- Shows a servo motor's type, ratings and serial number for as long as the motor is in use.
- Sits on one flat of the motor's painted aluminium frame. The flat is 36.5 mm wide between rounded edges and 59.9 mm long between chamfers.
- The text needs an area of at least 35 x 20 mm.
- The frame can reach about 100 °C, and the motor may be hosed down or wiped with oily cloths.
- It carries no load, but must not lift at its edges or stand out enough to catch when the motor slides into a machine.
- 20,000 a year.

The label has to stay flat on warm painted metal. PET film stands the heat and oil, and a self-adhesive back needs no holes in a sealed frame.

At 40 x 22 mm it gives the text its area and lies wholly on the flat. Across the frame, 7.25 mm stays free on each side, so a slightly crooked label still does not reach the rounded edges, where it would start to peel. The 1 mm corner radii leave no sharp tip to lift.

Along the frame, the label goes on in the middle of the flat, with its centre 30.25 mm from either end of the frame, which leaves 9.95 mm free at each end. The motor's layout has it 9.45 mm further back, only 0.5 mm from the rear chamfer, where a label stuck on 1 mm too far back hangs over that edge and can peel. The layout's designer is therefore asked to move the label's place forward by that 9.45 mm. The model shows the label alone.

The film is 0.1 mm thick, too thin to catch on a machine's bay. A steel-rule die cuts the plain outline from a roll, and the ratings are printed on it.

The model, in build123d:

```python
"""Label."""

from build123d import *

LABEL_L = 40  # along the frame, centred on its flat
LABEL_W = 22
LABEL_T = 0.1
LABEL_R = 1


def outline(corners, plane=Plane.XY):
    """A polygon whose corners are (x, y) or (x, y, radius)."""
    with BuildSketch(plane) as sketch:
        Polygon(*[p[:2] for p in corners], align=None)
        for radius in sorted({p[2] for p in corners if len(p) > 2}):
            at = [Vector(p[:2]) for p in corners if p[2:] == (radius,)]
            fillet([v for v in sketch.vertices() if any((Vector(v) - p).length < 1e-4 for p in at)], radius)
    return sketch.sketch


LABEL_CORNERS = [(sx * LABEL_L / 2, sy * LABEL_W / 2, LABEL_R) for sx, sy in ((1, 1), (-1, 1), (-1, -1), (1, -1))]

with BuildPart() as label:
    extrude(outline(LABEL_CORNERS), amount=LABEL_T)

result = label.part
```
